Two power devices that feed a paint sprayer's motor give off up to 24 W together, and this part must keep its own rise to about 60 K in the air that the motor's fan draws upwards past it. The devices, both with insulated cases, mount side by side on one face: a 28.5 mm square rectifier with one central M5 screw, and a 40 × 26 mm triac with two M4 screws 30 mm apart, upright. The other face rests on two plastic posts 68 mm apart on a level line, taking 2.9 mm tapping screws, with 19 mm from the post tops to the cover's wall and room 90 mm wide and 48 mm high; 3,000 a year.

Air moves upwards, so the fins stand upright, and a constant section in that direction suits an extrusion in 6063-T6, sawn to 44 mm. That length covers the 40 mm triac.

The base is 78 × 5 mm, wide enough for both devices and the two post holes. It is thick enough for six turns of M5 thread.

Eight fins, 1.5 mm thick and 17 mm high, fill the space behind and stop 2 mm short of the wall. Their pitch of 7.2 mm leaves gaps of 5.7 mm, three times as deep as wide, which an extrusion die can hold. The fins' sides add 8 × 2 × 17 × 44 mm = 120 cm² of surface.

I estimate 2 K/W in the fan's draught, so 24 W gives about 48 K, still to be tested.

The device screws sit 14.4 mm either side of the middle. That is halfway between two fins, so drills and taps come out in a gap.

The part in FreeCAD (millimetres):

```python
"""Cooling plate."""

import FreeCAD as App
import Part
from FreeCAD import Vector

COOLER_SIZE = (78, 44)
COOLER_T = 5
COOLER_HOLES = [(-34, 0), (34, 0)]
FINS, FIN_PITCH, FIN_T, FIN_H = 8, 7.2, 1.5, 17
RECTIFIER_AT = 2 * FIN_PITCH
TRIAC_AT = -2 * FIN_PITCH
TRIAC_HOLES = (-15, 15)


def cooler_holes():
    """Place and thread of the screws for rectifier and triac; they come out between the fins."""
    return [((RECTIFIER_AT, 0), 5), *[((TRIAC_AT, v), 4) for v in TRIAC_HOLES]]


length, width = COOLER_SIZE

fins = []
for i in range(FINS):
    x = (i - (FINS - 1) / 2) * FIN_PITCH
    fins.append(Part.makeBox(FIN_T, width, FIN_H, Vector(x - FIN_T / 2, -width / 2, -FIN_H)))

plate = Part.makeBox(length, width, COOLER_T, Vector(-length / 2, -width / 2, 0))
plate = plate.fuse(fins).removeSplitter()
edges = [
    e
    for e in plate.Edges
    if abs(e.tangentAt(e.FirstParameter).y) > 0.999
    and abs(e.CenterOfMass.x) < FINS * FIN_PITCH / 2
]
plate = plate.makeFillet(0.5, edges)

# The holes end at the underside of the plate
for (x, y), d in cooler_holes() + [(at, 3.4) for at in COOLER_HOLES]:
    plate = plate.cut(Part.makeCylinder(d / 2, COOLER_T, Vector(x, y, 0)))

result = plate
Part.show(result)
```
